- Passes the engine's power from one belt stage to the next in a flail mulcher.
- Datum: the outer face of the left pulley's hub. Along the axis follow: left pulley hub 0 to 38 mm, left bearing ring 38 to 76, right bearing ring 298 to 336, right pulley hub 336 to 374.
- A loose sleeve, 35 mm outside and 31 mm inside, fills the space between the two bearing rings, 76 to 298 mm. It is put in place with the bearings.
- Rings and hubs all have a 30 mm bore. The hubs have keyways for 8 × 7 mm keys.
- Each pulley must be drawn firmly against its bearing ring from its own end, by an M10 bolt and washer.
- The bearings are fitted first; the shaft is then pushed through both from one side.
- Torque is 52 Nm at 3,600 rpm. The belts pull each pulley sideways with 1,040 N, 44 mm outside the bearing's centre.
- 300 a year.

Rings and hubs share a 30 mm bore and the shaft goes in from one side, so it can stay one diameter from end to end. It needs no shoulders, as the sleeve between the rings takes the pull of the end bolts and keeps them from drawing the bearings together. That allows ground C45 bar, sawn to length, without any turned seats.

The length is 372 mm, 1 mm short of the outer face of each hub. The end washers therefore press on the pulleys and not on the shaft. Each end has an M10 thread 22 mm deep and a 0.5 mm chamfer that leads it into the bearings.

Bending is 1,040 × 0.044 = 46 Nm, which gives 17 MPa in a 30 mm section. The keyways lie outside the bearings, where the moment has already fallen. They are 28 mm long and 4 mm deep. At 52 Nm a key presses with 3.5 kN, about 43 MPa on the seat's flank. Both keyways are on the same side, so the shaft needs no turning between cuts.

The part in build123d (millimetres):

```python
"""Cross shaft. Z runs to the right from its left end, which lies 1 mm to the right of the datum."""

import math
from build123d import *

RIGHT = (1, 0, 0)
UP = (0, 0, 1)
CUT = Mode.SUBTRACT
PITCH = {3: 0.5, 4: 0.7, 5: 0.8, 6: 1, 8: 1.25, 10: 1.5, 12: 1.75, 16: 2}
KEY_W = 8
KEY_SEAT = 4
LEAD_IN = 1
PULLEY_BORE_L = 38
PULLEY_KEY_L = 28
HEAD_X = 448
UNIT_REACH = 40
SHAFT_D = 30
BRACKET_X = 230


def outline(*corners):
    """A face through corners (x, y) or (x, y, corner radius)."""
    points, runs = [Vector(c[0], c[1]) for c in corners], []
    for k, corner in enumerate(corners):
        here = points[k]
        back, on = (points[k - 1] - here).normalized(), (points[(k + 1) % len(points)] - here).normalized()
        radius, half = corner[2] if len(corner) > 2 else 0, math.radians(back.get_angle(on)) / 2
        reach = radius / math.tan(half)
        crown = here + (back + on).normalized() * (radius / math.sin(half) - radius) if radius else None
        runs.append((here + back * reach, crown, here + on * reach))
    edges = []
    for (start, crown, end), following in zip(runs, runs[1:] + runs[:1]):
        if crown is not None:
            edges.append(Edge.make_three_point_arc(start, crown, end))
        if (following[0] - end).length > 1e-6:
            edges.append(Edge.make_line(end, following[0]))
    face = Face(Wire(edges))
    return face if face.normal_at().Z > 0 else -face


def boss(diameter, start, way, length, mode=Mode.ADD):
    add(Solid.make_cylinder(diameter / 2, length, Plane(start, z_dir=way)), mode=mode)


def turn(*profile, mode=Mode.ADD):
    """Revolves a profile of (radius, z) about Z."""
    revolve(Plane.XZ * outline(*profile), Axis.Z, mode=mode)


def tap_depths(size):
    """Thread and full drill depth of a blind tapped hole."""
    return 2 * size + 2, 2 * size + 2 + 3 * PITCH[size]


def tapped_end(size, z, inward):
    """A blind tapped hole on the axis, from the end face at z."""
    thread, drilled = tap_depths(size)
    core = (size - PITCH[size]) / 2
    profile = [(0, 0), (size / 2, 0), (size / 2, thread), (core, thread), (core, drilled), (0, drilled + 0.364 * core)]
    turn(*[(r, z + inward * depth) for r, depth in profile], mode=CUT)


def key_seat(shaft, middle, length, width=KEY_W, depth=KEY_SEAT):
    """A round-ended keyway on the +X side of a shaft along Z."""
    with BuildSketch(Plane((shaft / 2 - depth, 0, middle), x_dir=UP, z_dir=RIGHT)) as seat:
        SlotOverall(length, width)
    extrude(seat.sketch, depth + 1, mode=CUT)


SHAFT_END = HEAD_X + UNIT_REACH + PULLEY_BORE_L - 1
PULLEY_KEY_AT = PULLEY_BORE_L / 2 - 1  # from a shaft's end
CROSS_SHAFT_IN = BRACKET_X - UNIT_REACH - PULLEY_BORE_L + 1
CROSS_SHAFT_L = SHAFT_END - CROSS_SHAFT_IN

with BuildPart() as part:
    boss(SHAFT_D, (0, 0, 0), UP, CROSS_SHAFT_L)
    chamfer(part.edges().filter_by(GeomType.CIRCLE), LEAD_IN / 2)
    for z, inward in ((0, 1), (CROSS_SHAFT_L, -1)):
        tapped_end(10, z, inward)
        key_seat(SHAFT_D, z + inward * PULLEY_KEY_AT, PULLEY_KEY_L)

result = part.part
```
